- One of two equal plates that form the frame inside a robot's rubber track. Places are (forward, up) in mm, from a datum on the ground.
- Ø16 axles at (−277.6, 201.6), (−143, 178.9), (24, 178.9), (191, 178.9), (198.2, 223.5) and (304, 174.7).
- Ø26 roller hubs at (−321, 248), (−101, 257) and (106, 257).
- A Ø26 idler hub at (347, 220) slides 12 mm each way, forward and back.
- The idler's tension block takes M6 screws at (270, 198) and (270, 242). Its jack screw, whose head moves between 223 and 253 forward at height 220, and its locking screw at (270, 220) are turned through the plate.
- Track lugs pass above the plate. Their tips run at height 271 over the rear roller and 280 over the other two. Round the front they run 49 mm from the idler's centre.
- Below, screw heads and nuts on the swing arms move in the plate's plane, and rise to height 163 between the axles.
- Worst load: 6.8 kN from a spring strut at one axle, with the robot's whole weight on one wheel at its bump stop, shared by both plates.
- Mud and water. Low weight matters.
- 80 a year.

Everything lies in one plane, so this is a flat plate: 6061-T6, 6.35 mm thick, laser cut and anodised. Half of 6.8 kN on a Ø16 axle presses with 3,400/(16 × 6.35) = 33 MPa, so strength leaves room to remove metal.

The outline follows the holes. It is 721 mm long and 123 high, and rises to 277 only round the two front rollers and to 268 at the rear one. That keeps it 3 mm under the lugs and still leaves 7 mm of metal round each hub. The lower edge dips round the axles and rises between them, clear of the swing arms' screws. Five windows lighten the web, with 4 mm corners; the front one is also the way to the jack screw and its locking screw.

The idler sets the front edge, which stands at 380. With the idler fully back, the lugs' tips would run 1 mm into the two front corners of a plate that reached to 384. At 380 the plate clears the lugs by 2.8 mm and keeps 7.9 mm of metal in front of the idler's slot.

Axle and hub holes have 0.2 mm of play, which a laser can hold, so nothing needs boring. The idler's hole is a slot 26.2 mm wide with 24 mm between its end centres. Both plates of a pair are the same piece, turned either way.

CAD program (FreeCAD, mm):

```python
"""Side plate."""

import FreeCAD as App
import Part
from FreeCAD import Vector
from math import atan2, cos, degrees, hypot, radians, sin, tan

PLATE = 6.35
CLEAR = {2: 2.4, 2.5: 2.9, 3: 3.4, 4: 4.5, 5: 5.5, 6: 6.6, 8: 9, 10: 11}
BAND = 8
CLEAT = 10
ROAD_D = 104
ROAD_Z = CLEAT + BAND + ROAD_D / 2
ARM_LONG = 173
ARM_DROOP = 39
ARM_PIN = (59, 0)
FRONT_LONG, FRONT_DROOP, FRONT_PIN = 148, 45, (68, -6)
FRONT_PIVOT = (304, ROAD_Z + FRONT_LONG * sin(radians(FRONT_DROOP)))  # all four road wheels stand on level ground
PIVOT_Z = ROAD_Z + ARM_LONG * sin(radians(ARM_DROOP))
PIVOTS = [(-143 + 167 * k, PIVOT_Z) for k in range(3)]
SHORT_STRUT, REAR_LEAN, FRONT_LEAN = 107, 146, 120  # springs of the end stations
TOP_ROLLERS = [(-321, 248), (-101, 257), (106, 257)]
IDLER_AT = (347, 220)
HUB_FRAME_D = 26
STUB_D = 16
SLIP = 0.2  # play in laser-cut holes
IDLER_TRAVEL = 12
BLOCK_Y = 270
BLOCK_SCREWS = 22
SIDE_OUTLINE = [(-341, 268, 19), (-341, 236, 19), (-306, 196, 20), (-242, 157, 3), (-222, 179, 5), (-178, 183, 5), (-160, 158, 6), (-128, 158, 6), (-107, 187, 5),
                (-11, 191, 5), (7, 158, 6), (39, 158, 6), (66, 192, 5), (155, 196, 5), (174, 158, 6), (206, 158, 6), (228, 187, 5), (272, 184, 5), (288, 154, 6),
                (320, 154, 6), (338, 190, 10), (380, 200, 15), (380, 240, 15), (320, 256, 30), (134, 256, 8), (118, 277, 12), (94, 277, 12), (78, 256, 8),
                (-73, 256, 8), (-89, 277, 12), (-113, 277, 12), (-129, 256, 8), (-290, 256, 8), (-304, 268, 10)]
SIDE_WINDOWS = [[(-244, 202), (-180, 202), (-160, 236), (-212, 236)], [(-118, 204), (-48, 207), (-62, 234)], [(-22, 213), (52, 213), (38, 239), (6, 239)],
                [(128, 214), (160, 214), (172, 238), (146, 238)], [(222, 209), (304, 209), (304, 231), (222, 231)]]


def polar(r, angle, about=(0, 0)):
    return about[0] + r * cos(radians(angle)), about[1] + r * sin(radians(angle))


def heading(a, b):
    return degrees(atan2(b[1] - a[1], b[0] - a[0]))


def outline(points, radius=0):
    """A closed outline through (x, y) or (x, y, corner radius)."""
    corners = []
    for i, p in enumerate(points):
        r = p[2] if len(p) > 2 else radius
        at = Vector(p[0], p[1], 0)
        back = (Vector(*points[i - 1][:2], 0) - at).normalize()
        ahead = (Vector(*points[(i + 1) % len(points)][:2], 0) - at).normalize()
        half = back.getAngle(ahead) / 2
        reach = r / tan(half)
        middle = at + (back + ahead).normalize() * (r / sin(half) - r)
        corners.append((at + back * reach, middle, at + ahead * reach))
    edges = []
    for i, (start, middle, end) in enumerate(corners):
        edges.append(Part.LineSegment(corners[i - 1][2], start).toShape())
        edges.append(Part.Arc(start, middle, end).toShape())
    return Part.Face(Part.Wire(edges))


def disc(at, diameter):
    return Part.Face(Part.Wire(Part.makeCircle(diameter / 2, Vector(at[0], at[1], 0))))


def slot(at, length, width):
    """A level slot, its length taken between the arc centres."""
    x, y, r = length / 2, width / 2, width / 2
    edges = [
        Part.LineSegment(Vector(-x, -y, 0), Vector(x, -y, 0)).toShape(),
        Part.Arc(Vector(x, -y, 0), Vector(x + r, 0, 0), Vector(x, y, 0)).toShape(),
        Part.LineSegment(Vector(x, y, 0), Vector(-x, y, 0)).toShape(),
        Part.Arc(Vector(-x, y, 0), Vector(-x - r, 0, 0), Vector(-x, -y, 0)).toShape(),
    ]
    return Part.Face(Part.Wire(edges)).translated(Vector(at[0], at[1], 0))


def on_arm(pivot, droop, point):
    """Where a point of a swing arm lies."""
    return polar(hypot(*point), 180 + droop + heading((0, 0), point), pivot)


ANCHORS = [polar(SHORT_STRUT, REAR_LEAN, on_arm(PIVOTS[0], ARM_DROOP, ARM_PIN)),
           polar(SHORT_STRUT, FRONT_LEAN, on_arm(FRONT_PIVOT, FRONT_DROOP, FRONT_PIN))]
STUBS = [ANCHORS[0], *PIVOTS, ANCHORS[1]]
BLOCK_HOLES_AT = [(BLOCK_Y, IDLER_AT[1] + way * BLOCK_SCREWS) for way in (-1, 1)]

openings = [outline(window, 4) for window in SIDE_WINDOWS]
openings += [disc(p, STUB_D + SLIP) for p in [*STUBS, FRONT_PIVOT]]
openings += [disc(p, HUB_FRAME_D + SLIP) for p in TOP_ROLLERS]
openings.append(slot(IDLER_AT, 2 * IDLER_TRAVEL, HUB_FRAME_D + SLIP))
openings += [disc(p, CLEAR[6]) for p in BLOCK_HOLES_AT]

profile = outline(SIDE_OUTLINE).cut(openings).Faces[0]
plate = profile.translated(Vector(0, 0, -PLATE / 2)).extrude(Vector(0, 0, PLATE))

result = plate
Part.show(result)
```
